Two folding propeller blades pivot between a lower hub and this upper member, which must hold the top of their pivot screws. The datum is the rotor's axis. The hub's centre block reaches 18.5 mm to each side and takes four M5 screws on a 31 mm circle, at 45° to the blades. The pivots lie 40 mm out on opposite sides. Their shoulder screws are 8 mm thick with a 25 mm shoulder and a 13 mm head that bears on this member. Below it come a 16 mm gap for blade and washers, then 6 mm of hub; the shoulder has to end inside the hub so that the nut can set the pivot's friction. Each blade pulls outward with 8.2 kN at 3,200 rpm. The yearly quantity is 1,200.

The blade sits midway between hub and plate, so the plate takes half its pull, 4.1 kN at each pivot. The two pulls oppose each other and pass straight through the plate.

A flat piece cut by laser from 4 mm 7075-T6 does this. The pivot screw bears on it with 4,100 / (8 x 4) = 128 MPa, and beside the hole the net section sees about 44 MPa. The thickness also suits the screw: 4 + 16 + 6 mm is 1 mm more than the shoulder, which therefore ends inside the hub.

The outline is 114 mm long and tapers from 48 mm at the middle toward round ends, with 17 mm from pivot to tip. The pivot holes are 8.3 mm, the screw holes 5.5 mm. It is tumbled to take off the cut edges' burrs, then anodised.

The model, in CadQuery:

```python
"""Hub plate."""

import cadquery as cq

CLEAR = {3: 3.4, 4: 4.5, 5: 5.5, 6: 6.6, 8: 8.4}  # ISO 273 clearance holes
SIDES = (1, -1)
PIVOT_R = 40
HUB_PLATE_T = 4
HUB_BOLT_R = 15.5
HUB_OUTLINE = [
    (PIVOT_R + 17, -12),
    (PIVOT_R + 17, 12),
    (0, 25),
    (-PIVOT_R - 17, 12),
    (-PIVOT_R - 17, -12),
    (0, -25),
]

PIVOTS = [(s * PIVOT_R, 0) for s in SIDES]


result = (
    cq.Workplane("XY")
    .polyline(HUB_OUTLINE)
    .close()
    .extrude(HUB_PLATE_T)
    .edges("|Z and (>X or <X)")
    .fillet(13)
    .edges("|Z and (>Y or <Y)")
    .fillet(40)
    .faces(">Z")
    .workplane(origin=(0, 0, 0))
    .polarArray(HUB_BOLT_R, 45, 360, 4)
    .hole(CLEAR[5])
    .pushPoints(PIVOTS)
    .hole(8.3)
)
```
